A crank and a flat link tilt the hand of a prosthetic arm, and this pin joins them. The crank is of steel, 3 mm thick, with a 4 mm hole; a gear drive lies right behind it, so nothing may stand out there. The bronze link is 2 mm thick, has an eye of 4.54 mm, needs 0.2 mm of end float and turns 30 degrees each way. From the crank's front face to the wrist housing's wall there are 3 mm. The link pulls and pushes with up to 540 N. Ten pins are needed a year.

With only 3 mm in front of the crank there is no room for a nut or a clip, so the pin has its own thin head and is pressed into the crank through the link.

It is turned from alloy steel in three steps. The shank is 4.03 mm, a press of 0.03 mm, and 2.9 mm long, so it ends inside the crank. The journal is 4.5 mm across and 2.2 mm long, the link with its float; its shoulder stops the pin at the right depth. The head is 5.4 mm across and 0.5 mm thick, which makes 2.7 mm in front of the crank.

The link's middle lies 1.1 mm from the crank. So 540 N bends the shank with 540 × 1.1 / 6.4, about 93 MPa, which this steel bears easily. The link's eye sees 540 / (4.5 × 2) = 60 MPa, at slow swings.

CAD program (CadQuery, mm):

```python
"""Wrist link pin."""

import cadquery as cq

PRESS = 0.02  # a shaft over its hole
FLOAT = 0.2  # end float of the link
CRANK_T = 3
WRIST_LINK_T = 2
CRANK_PIN, CRANK_JOURNAL = 4, 4.5


def make_wrist_link_pin(seat):
    top, shank, head = WRIST_LINK_T + FLOAT, CRANK_PIN + 1.5 * PRESS, CRANK_JOURNAL + 0.9
    return (
        cq.Workplane("XY", origin=(0, 0, 0.1 - seat))
        .circle(shank / 2)
        .extrude(seat - 0.1)
        .faces("<Z")
        .edges()
        .chamfer(0.2)
        .faces(">Z")
        .workplane()
        .circle(CRANK_JOURNAL / 2)
        .extrude(top)
        .faces(">Z")
        .workplane()
        .circle(head / 2)
        .extrude(0.5)
        .faces(">Z")
        .edges()
        .chamfer(0.2)
    )


result = make_wrist_link_pin(CRANK_T)
```
